All cables from the control cabinet plug into the rear of a robot's base. Design the piece that carries the sockets.

Origin: centre line, top of the iron foot, in the plane of the sockets; x forward, z up; mm. The foot's flat runs from x = 145 to 216. It has M6 threads at (160, ±127), and M8 threads at (176, ±26) that also hold a cable bracket standing on your part. A hood slides over from behind: 217 wide inside, the underside of its roof at z = 122.5, with side flanges out to ±138, bolted at (160, ±127) and (30, ±127).

Sockets facing rearward:
- power: opening 113 × 36, flange 140 × 43, M4 screws at 130 × 32;
- data: 20 opening, flange 32 square, M3 screws at 25 × 25;
- an M18 oil-drain coupling;
- an M8 earth stud.

They take plugging forces and the weight of the cables. Washdown; the sockets seal themselves. 1,200 a year.

The sockets stand upright 145 mm behind the foot, while the fixings lie flat on it. One bent sheet does both: a floor that bolts to the foot and a wall at its rear edge. It is laser-cut from 3 mm DC01, bent once on a 4 mm radius and powder coated, with the earth contacts masked.

The wall is 216 mm wide and 122 mm high, which leaves the hood about 0.5 mm each side and above. The floor widens to 276 mm under the hood's flanges; the step lies 8 mm clear of the bend, so the bend isn't torn. The floor's rear holes take screws with nuts, since no iron lies below them.

The power socket sits in the middle, 58 mm up, where its long flange fits. Data socket and earth stud go above and just outside its ends, 100 mm up and 86 mm to either side. The drain coupling is at one side, 40 mm up. All openings are cut in the flat, so their spacing doesn't depend on the bend.

The model, in OpenSCAD:

```openscad
// Connector plate, drawn in the robot's frame: the brief's origin lies at (-560, 0, 28).

$fn = 96;
eps = 0.5;

function grid(length, width) =
    [for (p = [[1, 1], [-1, 1], [-1, -1], [1, -1]]) [p.x * length / 2, p.y * width / 2]];

// clearance holes
CLEAR_M3 = 3.4;
CLEAR_M4 = 4.5;
CLEAR_M6 = 6.6;
CLEAR_M8 = 9;

SHEET = 3.04;  // thickness
BEND = 4;      // inside radius
BRACKET_SCREWS = [[32, -26], [32, 26]];
FOOT_HEIGHT = 28;
BOX_BACK = -560;
BOX_FRONT = -348;
BOX_WIDTH = 220;
BOX_HEIGHT = 124;
BOX_FLANGE = 28;
HOOD_SHEET = 1.52;
BOX_SCREWS = [for (x = [-400, -530], y = [-1, 1]) [x, y * (BOX_WIDTH / 2 + 17)]];

// on the connector plate
POWER_AT = [0, 58];
DATA_AT = [-86, 100];
EARTH_AT = [86, 100];
DRAIN_AT = [88, 40];

// size 24 B housing, M23 flange
POWER_CUTOUT = [113, 36];
POWER_SCREWS = grid(130, 32);
DATA_CUTOUT = 20;
DATA_SCREWS = grid(25, 25);

PLATE_HALF = BOX_WIDTH / 2 - HOOD_SHEET - 0.5;
FLANGE_HALF = BOX_WIDTH / 2 + BOX_FLANGE;
root = SHEET + BEND;
PLATE_ROOT = BOX_BACK + root;
PLATE_RISE = BOX_HEIGHT - HOOD_SHEET - 0.5;
CORNER = 4;

// by diameter
PLATE_HOLES = [
    [CLEAR_M4, [for (s = POWER_SCREWS) POWER_AT + s]],
    [CLEAR_M3, [for (s = DATA_SCREWS) DATA_AT + s]],
    [DATA_CUTOUT, [DATA_AT]],
    [CLEAR_M8, [EARTH_AT]],
    [18.5, [DRAIN_AT]]
];

module oblong(size, corner) {
    offset(r = corner) offset(delta = -corner) square(size, center = true);
}

// Sheet lying below z = 0
module sheet() {
    translate([0, 0, -SHEET]) linear_extrude(SHEET) children();
}

// Cutter through a sheet lying below z = 0
module through() {
    translate([0, 0, -SHEET - eps]) linear_extrude(SHEET + 2 * eps) children();
}

module pierce(points, d) {
    through() for (p = points) translate(p) circle(d = d);
}

// Outer face of the upright plate: x towards -Y, y up, z towards -X
module connector_face() {
    translate([BOX_BACK, 0, FOOT_HEIGHT]) rotate([90, 0, -90]) children();
}

module floor_top() {
    translate([0, 0, FOOT_HEIGHT + SHEET]) children();
}

module base_bracket() {
    floor_top() translate([BOX_FRONT - 4, 0, 0]) rotate(180) children();
}

module floor_outline() {
    translate([PLATE_ROOT, -PLATE_HALF]) square([20, 2 * PLATE_HALF]);
    translate([(PLATE_ROOT + 8 + BOX_FRONT) / 2, 0])
        oblong([BOX_FRONT - PLATE_ROOT - 8, 2 * FLANGE_HALF], CORNER);
}

module plate_outline() {
    hull() {
        translate([-PLATE_HALF, root]) square([2 * PLATE_HALF, 1]);
        for (side = [-1, 1])
            translate([side * (PLATE_HALF - CORNER), PLATE_RISE - CORNER]) circle(CORNER);
    }
}

// Quarter bend, with short tails that run into the floor and the upright plate
module bend() {
    tail = 1;
    centre = [PLATE_ROOT, FOOT_HEIGHT + root];
    rotate([90, 0, 0])
        linear_extrude(2 * PLATE_HALF, center = true)
            polygon(concat(
                [centre + [-root, tail]],
                [for (a = [180 : 3.75 : 270]) centre + root * [cos(a), sin(a)]],
                [centre + [tail, -root], centre + [tail, -BEND]],
                [for (a = [270 : -3.75 : 180]) centre + BEND * [cos(a), sin(a)]],
                [centre + [-BEND, tail]]
            ));
}

difference() {
    union() {
        floor_top() sheet() floor_outline();
        bend();
        connector_face() sheet() plate_outline();
    }
    connector_face() {
        through() translate(POWER_AT) oblong(POWER_CUTOUT, 3);
        for (hole = PLATE_HOLES) pierce(hole[1], hole[0]);
    }
    floor_top() pierce(BOX_SCREWS, CLEAR_M6);
    base_bracket() pierce(BRACKET_SCREWS, CLEAR_M8);
}
```
